Camera cables come down the back of our robot's mast with a good length to spare, since the cameras tilt. We want a place to tie the spare loops, and a second one higher up for later additions.

The mast is a 25.4 mm square beam with a T-slot down the middle of its rear face, for M5 T-nuts. Splice bars fill that slot for 25 mm to each side of a joint between beams. The joint lies 63 mm below the top of the lower place, and 68 mm below the top of the upper one. The bars lie just under the face, so a flat part may cover them.

There are three cables, up to 5 mm thick and well under 1 kg together. They are tied with wire and must be able to slide a little. Staff move things about with a hex key. Dry rooms; four pieces a year.

The load is a few newtons, so access for the ties decides the shape. A flat plate in 2 mm 5052-H32, laser-cut and tumbled, is enough.

It is 82 mm wide at the top and narrows to 16 mm at the bottom, 72 mm down. The top reaches well past the mast at both sides. That lets me put a 5.5 mm eye 26.5 mm out from the axis on each side, 13.8 mm beyond the mast's flank, where a wire can be threaded from front to back. Two curved slots, 7 mm wide, follow the sloping edges and leave room for further ties.

Two M5 screws on the axis, 10 and 27 mm below the top edge, stop the plate from turning. Both lie above the splice bars, whose upper ends are 38 and 43 mm below the top in the two places, so their T-nuts have free slot. All corners have a 3 mm radius, kind to cables and hands.

The part in build123d (millimetres):

```python
"""Mast plate."""

from build123d import *

SIDES = (1, -1)  # right, left, seen from behind the mast
CLEAR = {3: 3.4, 4: 4.5, 5: 5.5, 6: 6.6}  # clearance holes
PLATE_T, PLATE_R = 2, 3
MAST_PLATE_SCREWS = (10, 27)
MAST_PLATE = [(41, 0), (41, -23), (8, -72), (-8, -72), (-41, -23), (-41, 0)]
MAST_PLATE_EYE, MAST_PLATE_SLOT = (26.5, -13), [(25, -32), (18, -41), (13, -51)]


def rounded_outline(points, radius):
    with BuildSketch() as outline:
        Polygon(*points, align=None)
        fillet(outline.vertices(), radius)
    return outline.sketch


outline = rounded_outline(MAST_PLATE[::-1], PLATE_R)
with BuildPart() as part:
    with BuildSketch():
        add(outline)
        with Locations(*[(0, -z) for z in MAST_PLATE_SCREWS], *[(s * MAST_PLATE_EYE[0], MAST_PLATE_EYE[1]) for s in SIDES]):
            Circle(CLEAR[5] / 2, mode=Mode.SUBTRACT)
        for s in SIDES:
            SlotArc(Edge.make_three_point_arc(*[(s * x, y) for x, y in MAST_PLATE_SLOT]), 7, mode=Mode.SUBTRACT)
    extrude(amount=PLATE_T)

result = part.part
```
